In a grinding spindle two pairs of angular contact bearings stand apart on one shaft. This ring keeps their inner rings apart, while another ring in the housing does the same for the outer rings.

- Shaft: ground to 30.01 mm.
- Bearings: 30 x 55 x 13; the inner rings' faces reach to 38.2 mm diameter.
- The housing's ring is nominally 40 long. Any difference in length between the two rings changes the bearings' preload.
- A lock nut clamps the whole stack along the shaft.
- Speed 6000 rpm, grease lubrication, spindle below 50 °C.
- Yearly need: 40.

What matters here is length and parallel faces; a long or crooked ring would alter the preload or bend the shaft. The ring is turned from 42CrMo4 bar, and its faces are then ground together with those of the housing's ring. The two come out equal, whatever the exact length, so neither needs a tight tolerance of its own.

Outside it measures 38 mm, which covers the inner rings' faces almost fully and stays clear of cage and outer rings. The bore is 30.05, 0.04 larger than the shaft: the ring slides on by hand, yet sits close to centre at 6000 rpm. That leaves a wall of about 4 mm and 425 mm² under the nut's clamping force.

It runs in grease, so a film of oil is protection enough.

The model, in OpenSCAD:

```openscad
// Inner spacer.

$fn = 96;

head_bearing_bore = 30;
spacer_l = 40;
eps = 0.01;

d = 38;
bore = head_bearing_bore + 0.05;
height = spacer_l;

difference() {
    cylinder(d = d, h = height);
    translate([0, 0, -eps])
        cylinder(d = bore, h = height + 2 * eps);
}
```
